Two cards, with 0.4 mm metal strips between them, form the core on which a braking resistor's wire is wound. Dimensions are from the card's centre.

- Wire: 0.4 mm, 87 turns at 1.7 mm pitch, centred along the card. Its straight runs are 43 mm long. Over each edge it steps on by 0.85 mm while crossing both cards.
- The strips lie at ±7 mm across; 2.5 mm rivets clamp the stack at ±82 mm along.
- Insulating side strips, 1 mm thick, must be held with inner faces 47.6 mm apart, clear of the wire. Their slots are 5.8 mm long, at ±82 mm, and 2.6 mm wide for the whole core.
- The metal strips carry up to 780 V against the wire. The wire peaks at about 650 °C.
- The core is potted afterwards.
- 40,000 a year.

Phlogopite mica sheet, rated for 700 °C, takes the wire's heat and insulates it from the strip behind. The commoner muscovite sheet, good for about 500 °C, would not do. At 1 mm, two cards and a strip make 2.4 mm, which fits the 2.6 mm slots.

The card is 174 x 46 mm. Notches 0.8 mm wide and 1.5 mm deep put the wire's seats 43 mm apart and leave 0.9 mm of mica between neighbours. One edge has 87 notches and the other 88, shifted about 0.2 mm in opposite directions. With the second card laid end for end, each pair of notches is staggered along the wire's slant, so one shape does for both.

At each corner a 10 mm shoulder widens the card to 47.6 mm and carries the side strip clear of the turns. A 5 mm tenon on it stands 1 mm into the slot. Rivet holes are 2.7 mm. One die stroke cuts everything.

The model, in build123d:

```python
"""Carrier card. At each corner a shoulder carries the side strip clear of the turns, and a tenon stands in its slot.
The second card lies end for end, which staggers each pair of notches along the wire's slant."""

from build123d import *

CAVITY_H = 53
MICA_THIN, MICA_THICK, MICA_PLAY = 0.5, 1, 0.6
EDGE_PLAY = 0.4  # behind each side strip
BOX_H = CAVITY_H - MICA_PLAY - 2 * (2 * MICA_THIN + EDGE_PLAY + MICA_THICK)  # between the side strips
TURNS, TURN_PITCH = 87, 1.7
STEP = TURN_PITCH / 2  # over each edge the wire steps on by half a pitch
CARD_L = 174
CARD_H = 46
CARD_R = 0.3
SHOULDER_L = 10
TENON_L = 5
NOTCH_W, NOTCH_DEPTH = 0.8, 1.5
RIVET_HOLE, RIVET_SPAN = 2.7, 164
RAIL_Z = 7
RIVET_PLACES = GridLocations(2 * RAIL_Z, RIVET_SPAN, 2, 2).locations

with BuildPart() as card:
    with BuildSketch() as outline:
        Rectangle(CARD_H, CARD_L)
        with GridLocations(0, CARD_L - SHOULDER_L, 1, 2):
            Rectangle(BOX_H, SHOULDER_L)
            Rectangle(BOX_H + 2 * MICA_THICK, TENON_L)
        fillet(outline.vertices(), CARD_R)
        for edge, count in ((1, TURNS), (-1, TURNS + 1)):
            with Locations((edge * CARD_H / 2, -edge * STEP / 4)), GridLocations(0, TURN_PITCH, 1, count):
                SlotOverall(2 * NOTCH_DEPTH, NOTCH_W, mode=Mode.SUBTRACT)
        with Locations(RIVET_PLACES):
            Circle(RIVET_HOLE / 2, mode=Mode.SUBTRACT)
    extrude(amount=MICA_THICK)

result = card.part
```
